A hand drive on the front post of a switchgear cell is pushed backwards with 250 N. I need the strut that passes this push on to the rear post. There are two on each side of the cell, so 2,400 a year.

The cell is 1,000 mm deep, each post 50. The strut's outer face lies against the inside of the posts' side walls, and enters each post through a slit 50 high that admits flat sheet only. Taking the slit's lower edge and the cell's front and rear faces as datums, each post has two 5 mm holes at height 25, 16 and 34 mm from the nearer face.

Switchgear is fitted between the two sides, and an upright earth bar passes 36 mm from the inside of the posts' walls, so stay within 30 mm of the walls. The room is indoors and unheated.

A strut this long fails by buckling. A flat strip 50 x 2, held 950 mm apart, buckles at π² x 210,000 x 33 / 950² = 76 N, well short of 250. Two flanges 15 mm wide raise the second moment from 33 to about 2,700 mm⁴ and the buckling load to about 6 kN. They take little of the room inside the cell, and a press brake can still hold them.

So it is a shallow channel in 2 mm galvanised sheet, punched and folded twice. The flanges stop 0.5 mm short of the posts. The web alone continues through the slits as ears 40 high, to an overall length of 990. Two rivets an end carry 125 N each in shear.

It is symmetrical end to end and top to bottom, so one piece serves all four places.

CAD program (OpenSCAD, mm):

```openscad
// Side rail. X runs up from the slit's lower edge, Y along the cell from the middle of its depth, Z inward from the posts' side walls.

$fn = 96;

DEPTH = 1000;
T = 2;
BEND_R = 2;
SEAM = 0.5; // between edges that butt
EAR = BEND_R + T + 1; // a flat ear or a relief keeps this far from the outside of a bend
RIVET_HOLE = 5;
SIDES = [-1, 1];
POST_D = 50;
SIDE_RAIL_H = 50;
SIDE_RAIL_FLANGE = 15;
SIDE_RIVET_PITCH = 18;
eps = 0.01;

// Rectangle with its two lower corners rounded.
module trough(width, height, r) {
    hull() {
        for (x = [r, width - r])
            translate([x, r]) circle(r);
        translate([0, r]) square([width, height - r]);
    }
}

// Section of a folded channel, T thick with inside radius BEND_R.
module folded(width, flange) {
    difference() {
        trough(width, flange, BEND_R + T);
        translate([T, T]) trough(width - 2 * T, flange - T + eps, BEND_R);
    }
}

// Rivets at both ends of the member, across the post's side wall.
module side_rivets(height) {
    for (end = SIDES, s = SIDES)
        translate([height / 2, end * (DEPTH - POST_D - s * SIDE_RIVET_PITCH) / 2, 0])
            cylinder(d = RIVET_HOLE, h = 4 * T, center = true);
}

difference() {
    union() {
        rotate([90, 0, 0])
            linear_extrude(DEPTH - 2 * (POST_D + SEAM), center = true)
                folded(SIDE_RAIL_H, SIDE_RAIL_FLANGE);
        // flat ears that reach into the posts
        translate([EAR, EAR - DEPTH / 2, 0])
            cube([SIDE_RAIL_H - 2 * EAR, DEPTH - 2 * EAR, T]);
    }
    side_rivets(SIDE_RAIL_H);
}
```
